Between a combat robot's saw motor and its blade sits this hub, of which five are made a year; it may weigh 3 g. Distances run down from the motor's serrated seat. An M5 left-hand stud, 10.4 mm long and plain for its first 4 mm, passes through the hub. A ball bearing, 10 mm bore with an inner ring 11.3 mm across, sits from 0.6 to 4.6 mm. Its holder ends at 4.5 mm. The blade, 0.8 mm thick, has its upper face at 7 mm, a 10 mm bore and two 2.7 mm holes 19 mm apart. The nut below has a 6.6 mm collar that rises 1.8 mm past the blade. At 17,000 rpm the blade must run true. A snagged tooth brings 300 N sideways and up to 7.5 N·m. The hub must be held still while the nut is turned.

Steel would weigh about 6.5 g, so the hub is turned from 7075 aluminium and comes to 2.3 g.

The journal is 10.01 mm, a light press in the bearing. An 11.2 mm shoulder stops the bearing and touches only its inner ring. Journal, shoulder, motor seat and bore are turned in one chucking, so they share an axis.

Below, a 24 mm flange 1.7 mm thick carries the blade. Its 9.97 mm spigot centres the bore within 0.015 mm and is 0.7 mm high, just short of the blade's thickness, so that the nut clamps the blade. Spigot and lower face need a second chucking: the journal is held in soft jaws bored to fit, and the bore is trued to 0.01 mm on a dial gauge before they are cut, or the blade would not run true.

Two 2.5 mm pins, pressed into 2.48 mm holes, take the torque: 7.5 N·m gives 395 N on each, or 80 MPa in shear. A 6.8 mm counterbore, 3 mm deep, makes room for the nut's collar. Flats 15 mm apart on the flange take a thin spanner.

The model, in build123d:

```python
"""Blade hub. z = 0 is clamped on the bell's serrated seat. The journal runs in the hub bearing; the spigot centres the blade and two pins drive it."""

from build123d import *

UP = (Align.CENTER, Align.CENTER, Align.MIN)
DOWN = (Align.CENTER, Align.CENTER, Align.MAX)
BLADE_BORE, SPIGOT_PLAY = 10, 0.03  # a ground bore on a turned spigot keeps the blade in balance
DRIVE_PIN_R = 9.5
DRIVE_PIN_HOLE = 2.48
HUB_D, HUB_H, HUB_BORE, HUB_EDGE, SPIGOT_H = 24, 7, 5.02, 0.3, 0.7
HUB_FLANGE, HUB_AF, HUB_SHOULDER_D, HUB_SHOULDER = 1.7, 15, 11.2, 0.7  # flats for a thin spanner
COLLAR_HOLE = 6.8
COLLAR_DEEP = 3
SUPPORT_BORE = 10
JOURNAL_GRIP = 0.01
JOURNAL_D = SUPPORT_BORE + JOURNAL_GRIP
JOURNAL_L = HUB_H - HUB_FLANGE - HUB_SHOULDER


def both(x, y):
    return [(x, y), (x, -y)]


DRIVE_PINS = both(0, DRIVE_PIN_R)

with BuildPart() as hub:
    with Locations((0, 0, HUB_H)):
        Cylinder(HUB_D / 2, HUB_FLANGE, align=DOWN)
    Cylinder(JOURNAL_D / 2, HUB_H, align=UP)
    chamfer(hub.edges().group_by(Axis.Z)[0] + hub.edges().group_by(Axis.Z)[-1], HUB_EDGE)
    with Locations((0, 0, JOURNAL_L)):
        Cylinder(HUB_SHOULDER_D / 2, HUB_SHOULDER, align=UP)
    with Locations((0, 0, HUB_H)):
        Cylinder((BLADE_BORE - SPIGOT_PLAY) / 2, SPIGOT_H, align=UP)
    Box(HUB_AF, HUB_D, HUB_H + SPIGOT_H, align=UP, mode=Mode.INTERSECT)
    with Locations((0, 0, HUB_H + SPIGOT_H)):
        CounterBoreHole(HUB_BORE / 2, COLLAR_HOLE / 2, COLLAR_DEEP)
        with Locations(*DRIVE_PINS):
            Hole(DRIVE_PIN_HOLE / 2)

result = hub.part
```
